Beside a vehicle's electrical cabinet, an upright plate ties a column guide's pedestal to the frame and supports the cabinet's tray. Take the column's axis and the floor as datum. The plate joins cross members 357 mm towards the vehicle's middle and 155 mm away from it, a shelf at 265 mm and a deck at 475 mm. The cabinet's end wall stands 134 mm towards the middle, and its tray's underside is at 307 mm. The pedestal, a box 170 mm long centred on the axis, lies flat against the plate from 425 mm up and brings a tilting moment of up to 1.5 kN·m. An M12 proximity switch, needed at one end only, must look at the column's foot at 354 mm, and a grease gun must reach a nipple at 450 mm. Lamp and sensor leads pass on both sides of the column. Yearly need: 120, for both ends.

The cabinet takes the upper inner corner, so the plate becomes an L. A strip 42 mm high runs under the tray and carries it; the full 210 mm height remains from the cabinet's end outwards, with 0.5 mm left for the end wall. That tall part is where the pedestal needs backing.

It is 8 mm S355, laser-cut and welded on its edges. Being flat, the same piece turned over serves the other end.

On the column's axis there is a 12.5 mm hole for the switch, held by a nut on each face, and a 25 mm hole that lets the grease gun's head through. A 40 x 60 mm and a 50 x 90 mm window pass the leads. Both end below the pedestal's lower edge, so its weld runs on whole plate.

The part in FreeCAD (millimetres):

```python
"""Cabinet web, drawn flat: x is measured from the vehicle's middle, with the column's axis at x = 665, and y is the height above the floor."""

import FreeCAD as App
import Part
from FreeCAD import Vector

DECK_Z = 480
TOP_T = 5
UNDER_Z = DECK_Z - TOP_T
FRAME_T = 8
PAD_T = 15
INNER_X = 300
OUTER_X = 820
BAY_X = INNER_X + FRAME_T
WINDOW_R = 18
SHELF_Z = 250
SHELF_TOP = SHELF_Z + PAD_T
WEB_WINDOW = (775, 350, 50, 90)
CABINET_WEB_WINDOW = (595, 330, 40, 60)
BAY_L = OUTER_X - BAY_X
CABINET_X = 528
CABINET_Z = 310
CABINET_T, CABINET_PLAY = 3, 0.5
COLUMN_X = 665
GREASE_Z = 450
GREASE_HOLE = 25
TOP_SWITCH_Z = 354
SWITCH_HOLE = 12.5


def windows(rows):
    cut = []
    for x, y, length, height in rows:
        box = Part.makeBox(length, height, FRAME_T, Vector(x - length / 2, y - height / 2, 0))
        corners = [e for e in box.Edges if e.BoundBox.ZLength > FRAME_T / 2]
        cut.append(box.makeFillet(WINDOW_R, corners))
    return cut


def holes(*groups):
    """Round holes: a diameter and its places for each group."""
    cut = []
    for diameter, places in groups:
        for x, y in places:
            cut.append(Part.makeCylinder(diameter / 2, FRAME_T, Vector(x, y, 0)))
    return cut


def pedestal_web(window):
    web = Part.makeBox(BAY_L, UNDER_Z - SHELF_TOP, FRAME_T, Vector(BAY_X, SHELF_TOP, 0))
    web = web.cut(windows([WEB_WINDOW, window]))
    return web.cut(holes((SWITCH_HOLE, [(COLUMN_X, TOP_SWITCH_Z)]), (GREASE_HOLE, [(COLUMN_X, GREASE_Z)])))


web = pedestal_web(CABINET_WEB_WINDOW)
corner = Vector(CABINET_X + CABINET_T + CABINET_PLAY - BAY_L, CABINET_Z - CABINET_T, 0)
web = web.cut(Part.makeBox(BAY_L, UNDER_Z, FRAME_T, corner))

result = web.removeSplitter()
Part.show(result)
```
